- Keeps fingers and loose motor leads off a coupling that spins at 15,000 rpm above a small mill's spindle.
- Datum: spindle axis, on the flat cap below the coupling (mm).
- Coupling: 14 across, from 1 to 23 above the cap, with set screws at 4.5 and 19.5, both reached from the +x side.
- Three motor pillars, 7 across, stand at (0, -25), (-23.5, 10.5) and (23.5, 10.5).
- The motor's plate closes the space at 24 above the cap. It goes on after the guard.
- Both set screws must be within reach of a 1.5 mm hexagon key with the guard in place.
- No load but a touch. Aluminium chips and a warm motor are nearby.
- One guard.

The pillars are already there, so the guard needs no screws: it slips over them and the motor's plate keeps it in.

A tube of 18 mm bore leaves 2 mm round the coupling, and a 2 mm wall is stiff enough for a touch. Three ribs join it to eyes of 7.6 mm bore, an easy sliding fit on 7 mm pillars. The guard cannot turn, so its slot stays in front of the set screws.

That slot is 4 mm wide and runs from 2.5 to 21.5 mm, so the key reaches both screws. Both ends of the tube stay closed rings.

The height is 23.4 mm, 0.6 mm less than the space, so the motor's plate clamps down on its pillars and not on plastic. But for the slot, the section is the same all the way up, so it prints upright without supports. PETG tolerates the warmth.

The model, in CadQuery:

```python
"""Coupling guard."""

import math
import cadquery as cq

CARRIAGE_H = 74
NOSE_DROP = 13
STAND_HOLES = [(0, -25), (-23.5, 10.5), (23.5, 10.5)]
GUARD_BORE, GUARD_WALL, GUARD_PLAY, GUARD_SLOT = 18, 2, 0.6, 4
PILLAR_D = 7
PILLAR_L = 27
CAP_T = 3
STUB_Z = 91
JAW_L = 22
JAW_HUB = 7

eye = PILLAR_D + GUARD_PLAY
height = PILLAR_L - CAP_T - GUARD_PLAY

part = cq.Workplane("XY").circle(GUARD_BORE / 2 + GUARD_WALL).extrude(height)
for x, y in STAND_HOLES:
    rib = (
        cq.Workplane("XY")
        .box(math.hypot(x, y), GUARD_WALL, height, centered=(False, True, False))
        .rotate((0, 0, 0), (0, 0, 1), math.degrees(math.atan2(y, x)))
    )
    part = part.union(rib)

eyes = cq.Workplane("XY").pushPoints(STAND_HOLES).circle(eye / 2 + 1.4).extrude(height)
eye_holes = cq.Workplane("XY").pushPoints(STAND_HOLES).circle(eye / 2).extrude(height)
bore = cq.Workplane("XY").circle(GUARD_BORE / 2).extrude(height)
part = part.union(eyes).cut(eye_holes).cut(bore)

slot = (
    cq.Workplane("YZ")
    .center(0, STUB_Z + JAW_L / 2 - NOSE_DROP - CARRIAGE_H - CAP_T)
    .slot2D(JAW_L - JAW_HUB + GUARD_SLOT, GUARD_SLOT, 90)
    .extrude(GUARD_BORE / 2 + GUARD_WALL)
)

result = part.cut(slot)
```
